Eight short steel cores in a row carry the magnets of a six-pole rotor. Each row must sit 2.5° further round than the last, evenly about the key: ±1.25°, ±3.75°, ±6.25° and ±8.75°. All sit on one straight key. I would like a single part number.

The shaft is 27.97 mm. The key is 5 mm wide, its top is 16.0 mm from the axis, and it reaches only 15 mm into the two end cores. Each core is 25 mm long and takes six glued magnets: 24.5 long, 50° of arc, 21.25 mm inner radius, 3.45 thick. They need locating while the glue sets. Flux passes from pole to pole through the core. Peak torque is 4.25 N m per core, at 3,000 rpm and 130 °C. 9,600 a year.

Four keyways give all eight angles. Each lies under a different pole and off its middle by 8.75°, 6.25°, 3.75° or 1.25°. Turned over, the core gives the same angles the other way. A small dimple marks the first keyway and shows which side is up.

Such a shape is costly to broach but free in a powder die, so the core is pressed and sintered steel. Only the 28 mm bore is ground, for a sliding fit.

The outside is 42.4 mm, which leaves 0.05 mm for glue. Between the poles stand keepers 3.2 mm wide and 1.2 high, with about 0.25 mm beside each magnet.

The keyways are 5.06 mm wide and end 16.3 mm from the axis, so 4.9 mm of iron is left outside them for the flux. At an end core the key bears on about 12 × 2 mm. There 4.25 N m at 14.8 mm radius is 287 N, or 12 MPa.

The part in build123d (millimetres):

```python
"""Rotor core."""

from math import cos, radians, sin
from build123d import *

LEAD = 0.5  # lead-in at both ends of the bore
STACK_L = 200
SLOTS = 18
POLES, ROWS = 6, 8
ROW_L = STACK_L / ROWS
ROW_SKEW = 360 / SLOTS / ROWS
CORE_D = 42.4
CORE_BORE = 28
KEEPER_W = 3.2
KEEPER_H = 1.2
CORE_KEYWAYS = [pole * 360 / POLES + ((ROWS - 1) / 2 - k) * ROW_SKEW for k, pole in enumerate((0, 1, 3, 4))]
CORE_KEY = 5
KEYWAY_PLAY = 0.06
KEYWAY_TO = 16.3
DIMPLE_AT, DIMPLE_D, DIMPLE_DEEP = 18.8, 2, 0.5
BELOW = (Align.CENTER, Align.CENTER, Align.MAX)


def polar(r, angle, z=0):
    return Vector(r * cos(radians(angle)), r * sin(radians(angle)), z)


def core_outline():
    """Low keepers between the poles place the magnets."""
    with BuildSketch() as core:
        Circle(CORE_D / 2)
        with PolarLocations(CORE_D / 2, POLES, 180 / POLES):
            RectangleRounded(2 * KEEPER_H, KEEPER_W, 0.5)
    return core.sketch


def core_keyways():
    with BuildSketch() as keyways:
        for angle in CORE_KEYWAYS:
            with PolarLocations(KEYWAY_TO - 2, 1, angle):
                RectangleRounded(4, CORE_KEY + KEYWAY_PLAY, 0.25)
    return keyways.sketch


with BuildPart() as core:
    extrude(core_outline(), ROW_L)
    Hole(CORE_BORE / 2)
    chamfer(core.edges().filter_by(GeomType.CIRCLE).filter_by(lambda e: abs(e.radius - CORE_BORE / 2) < 1e-6), LEAD)
    extrude(core_keyways(), ROW_L, mode=Mode.SUBTRACT)
    with Locations(polar(DIMPLE_AT, CORE_KEYWAYS[0], ROW_L)):  # marks the first keyway
        Cone(DIMPLE_D / 4, DIMPLE_D / 2, DIMPLE_DEEP, align=BELOW, mode=Mode.SUBTRACT)

result = core.part
```
